This is the upright wall round a truck's control console. Measure from the truck's rear face, its centre line and the top edge of the cover below, which it must line up with: 920 mm wide, with rear corners of 110 mm radius. Leave a 2 mm gap to that cover. A 2 mm top plate lies on the wall. Its outer face starts 60 mm up at the rear, rises forward at 45°, and runs level at 190 mm. At each side a frame panel begins 135 mm forward, its outer face 458.5 mm from the centre line, with M5 threads 166 mm forward, at 20 and 165 mm up. Light bars, 16 mm high, shine out round both corners, centred 35 mm up; each runs, with its round ends, from 4.5 mm forward of the side's tangent to 12.6° short of the rear. People lean on the console. It must come off with its top. 200 a year.

One strip goes round the whole console, so there is no seam at the corners where the lights sit. It is laser-cut from 1.5 mm DC01, which rolls easily to the 110 mm corners and just fills the space between the frame panels and the cover's outline.

The upper edge follows the underside of the top plate: 45° up each side, then level. The two can be welded along their whole length, and the top then stiffens the thin wall. The sides end 180 mm forward, 45 mm onto the panels, with two 5.5 mm screw holes on each.

The light windows are 17 mm high with round ends, half a millimetre clear above and below. At their rear ends over 15 mm of sheet is left above them. They are cut in the flat blank, before it is rolled.

CAD program (CadQuery, mm):

```python
"""Console band. x points forward and z up: the truck's rear face is at x = -270, its centre line at y = 0, and the top edge of the cover below at z = 1115."""

import math
import cadquery as cq

RAIL_DEPTH = 119
MAST_X = RAIL_DEPTH / 2
BODY_REAR, BODY_HALF, BODY_TOP, CORNER_R = -270, 460, 1305, 110
COVER_T = 1.5
COVER_FRONT = -90
CONSOLE_T, CONSOLE_Z, SLOPE_Z, SLOPE = 2, 1117, 1175, 45
CONSOLE_SCREWS = ((-104, 1135), (-104, 1280))
LIGHT_Z, LIGHT_HEIGHT, LIGHT_ANGLES = 1150, 17, (16, 89)
CLEAR = {3: 3.4, 4: 4.5, 5: 5.5, 6: 6.6, 8: 9, 10: 11, 12: 13.5, 16: 17}


def polar(radius, angle, at=(0, 0)):
    return at[0] + radius * math.cos(math.radians(angle)), at[1] + radius * math.sin(math.radians(angle))


def rolled(body, t):
    """Sheet inside the upright rear and side faces of a body; its cut edges are square to the sheet."""
    skin = body.faces("not (<Z or >X)").filter(lambda f: f.BoundingBox().zmin < CONSOLE_Z + 1)
    sheets = [face.thicken(-t) for face in skin.vals()]
    return cq.Workplane(obj=sheets[0].fuse(*sheets[1:])).clean()


def console_side_view(drop):
    """The body's top from the side, so far under its outer face."""
    x, z = polar(drop, SLOPE - 90, (BODY_REAR, SLOPE_Z))
    slope, rear = math.tan(math.radians(SLOPE)), BODY_REAR - 20
    ridge = (x + (BODY_TOP - drop - z) / slope, BODY_TOP - drop)
    return (
        cq.Workplane("XZ")
        .polyline([(rear, CONSOLE_Z), (MAST_X, CONSOLE_Z), (MAST_X, ridge[1]), ridge, (rear, z - (x - rear) * slope)])
        .close()
        .extrude(BODY_TOP, both=True)
        .edges("|Y").edges(">Z").edges("<X")
        .fillet(3 * CONSOLE_T - drop)
    )


CORNER_AT = (BODY_REAR + CORNER_R, BODY_HALF - CORNER_R)


def light_window(height, inner, outer, spread=0):
    """A bar with round ends about the vertical axis of the far rear corner."""
    first, last = 180 - LIGHT_ANGLES[1] - spread, 180 - LIGHT_ANGLES[0] + spread
    bar = (
        cq.Workplane("XZ")
        .moveTo((inner + outer) / 2, 0)
        .rect(outer - inner, height)
        .revolve(last - first, (0, 0, 0), (0, 1, 0))
        .rotate((0, 0, 0), (0, 0, 1), first)
    )
    end = cq.Workplane("YZ", origin=(inner, 0, 0)).circle(height / 2).extrude(outer - inner)
    for angle in (first, last):
        bar = bar.union(end.rotate((0, 0, 0), (0, 0, 1), angle))
    return bar


body = (
    cq.Workplane("XY", origin=(BODY_REAR, 0, CONSOLE_Z))
    .box(COVER_FRONT - BODY_REAR, 2 * BODY_HALF, BODY_TOP - CONSOLE_Z, centered=(False, True, False))
    .edges("|Z and <X")
    .fillet(CORNER_R)
    .intersect(console_side_view(CONSOLE_T))
)
window = light_window(LIGHT_HEIGHT, CORNER_R - 10, CORNER_R + 10).translate((*CORNER_AT, LIGHT_Z))
screws = (
    cq.Workplane("XZ")
    .pushPoints(CONSOLE_SCREWS)
    .circle(CLEAR[5] / 2)
    .extrude(BODY_HALF + COVER_T, both=True)
)
band = rolled(body, COVER_T).cut(window).cut(window.mirror("XZ")).cut(screws)

result = band
```
